A floor grinder's rotating gear carrier hangs from the head by one hollow neck, through which the drive shaft passes. Design that neck. Heights are from the top face of the carrier's lid.

- Lid: 30 mm thick here, 95 mm bore, eight M8 threads on a 128 mm circle.
- Two bearings, 100 × 150 × 24, with an 8 mm spacer between their inner rings; the lower one starts at 17 mm.
- The standing hub round them has its underside at 17 mm and is 180 mm across.
- The shaft is 60 mm across at its seal (60 × 80 × 8) and 58 mm above. The seal keeps the carrier's oil in and is fitted from below.
- A retaining ring is screwed to the top end by six M5 screws on a 90 mm circle.
- Load: up to 750 N m of tilt when one tool alone touches the floor.
- 70 rpm, oil below, grease above; 200 a year.

The neck has to hold bearings, lid and seal on one axis, so I turn it from hollow C45 bar and grind the bearing seat and the lid spigot in one holding.

The 95 mm spigot centres it in the lid, and a 150 mm flange takes the eight screws. The flange is 14 mm thick and ends 3 mm below the hub. An M8 head standing on it would hit the lower bearing, so the heads sink into 14 mm counterbores with 5 mm of steel left under them.

Above a 111 mm shoulder the 100 mm seat runs for 56 mm, the length of two bearings and the spacer. A 70 mm bore clears the shaft by at least 5 mm all round and leaves a 15 mm wall for the M5 threads. At 750 N m that tube sees only 10 MPa (750,000 / 74,600). The seal sits in an 80 mm recess, 10 mm deep, open at the bottom.

The part in build123d (millimetres):

```python
"""Carrier neck. The origin lies at its lower end, 12 mm below the top face of the lid."""

import math
from build123d import *

PITCH = {3: 0.5, 4: 0.7, 5: 0.8, 6: 1, 8: 1.25, 10: 1.5, 12: 1.75, 16: 2}
CLEAR = {3: 3.4, 4: 4.5, 5: 5.5, 6: 6.6, 8: 9, 10: 11, 12: 13.5, 16: 17.5}
TAP_DRILL = {3: 2.5, 4: 3.3, 5: 4.2, 6: 5, 8: 6.8, 10: 8.5, 12: 10.2, 16: 14}
SLIP = 0.03
FIRM = 0.012
LID_Z = 204
NECK_BEARING_Z = (221, 253)
SUN_SEAL = (60, 80, 8)
NECK_Z = 192
NECK_FLANGE_Z = 218
NECK_TOP = NECK_BEARING_Z[1] + 24


def lowered(base, corners):
    """A half section given in heights above the floor, measured from its own base."""
    return [(d, z - base, *rest) for d, z, *rest in corners]


NECK_CIRCLE, NECK_SCREWS, NECK_SCREW_Z, NECK_SPIGOT = 128, 8, 209, 95 - SLIP
NECK_BORE, SUN_SEAL_Z = 70, LID_Z - 2
NECK = lowered(NECK_Z, [
    (SUN_SEAL[1], NECK_Z, 1), (NECK_SPIGOT, NECK_Z, 1), (NECK_SPIGOT, LID_Z), (150, LID_Z, 0.5), (150, NECK_FLANGE_Z, 0.5), (111, NECK_FLANGE_Z), (111, NECK_BEARING_Z[0], 0.5), (100 + FIRM, NECK_BEARING_Z[0]),
    (100 + FIRM, NECK_TOP, 1), (NECK_BORE, NECK_TOP, 0.5), (NECK_BORE, SUN_SEAL_Z), (SUN_SEAL[1], SUN_SEAL_Z)])
NECK_RING_CIRCLE = 90
NECK_TAP = 12
X, Y, Z = Vector(1, 0, 0), Vector(0, 1, 0), Vector(0, 0, 1)
LOW, HIGH = (Align.CENTER, Align.CENTER, Align.MIN), (Align.CENTER, Align.CENTER, Align.MAX)


def polar(r, angle):
    return r * math.cos(math.radians(angle)), r * math.sin(math.radians(angle))


def circle_of(d, count, start=0):
    return [polar(d / 2, start + 360 * k / count) for k in range(count)]


def broken(corners):
    """A half section's corners as (diameter, z), with its chamfers cut."""
    points = []
    for k, (d, z, *cut) in enumerate(corners):
        for d2, z2, *_ in (corners[k - 1], corners[(k + 1) % len(corners)]) if cut else ():
            share = cut[0] / math.hypot((d2 - d) / 2, z2 - z)
            points.append((d + (d2 - d) * share, z + (z2 - z) * share))
        points += [] if cut else [(d, z)]
    return points


def half_section(corners):
    with BuildSketch(Plane.XZ) as section:
        Polygon(*[(d / 2, z) for d, z in broken(corners)], align=None)
    return section.sketch


def at(x, y, z, up=Z, along=None):
    """A place whose z points along up, and whose x along along."""
    up = Vector(up)
    return Location(Plane((x, y, z), x_dir=along or (X if abs(up.X) < 0.9 else Y), z_dir=up))


def rods(places, d, z0, z1, mode=Mode.ADD):
    with Locations(*[(x, y, min(z0, z1)) for x, y in places]):
        Cylinder(d / 2, abs(z1 - z0), align=LOW, mode=mode)


def holes(places, d, z0, z1):
    rods(places, d, z0, z1, Mode.SUBTRACT)


def bores(places, d, depth):
    """Holes that go in against the z of each place."""
    with Locations(*places):
        Cylinder(d / 2, depth, align=HIGH, mode=Mode.SUBTRACT)


def tapped(places, m, depth):
    """Blind threads, drilled three pitches deeper."""
    bores(places, m, depth)
    bores(places, TAP_DRILL[m], depth + 3 * PITCH[m])


NECK_HOLES = circle_of(NECK_CIRCLE, NECK_SCREWS, 180 / NECK_SCREWS)
NECK_RING_HOLES = circle_of(NECK_RING_CIRCLE, 6)

with BuildPart() as neck:
    revolve(half_section(NECK), Axis.Z)
    holes(NECK_HOLES, CLEAR[8], LID_Z - NECK_Z, NECK_FLANGE_Z - NECK_Z)
    holes(NECK_HOLES, 14, NECK_SCREW_Z - NECK_Z, NECK_FLANGE_Z - NECK_Z)
    tapped([at(x, y, NECK_TOP - NECK_Z) for x, y in NECK_RING_HOLES], 5, NECK_TAP)

result = neck.part
```
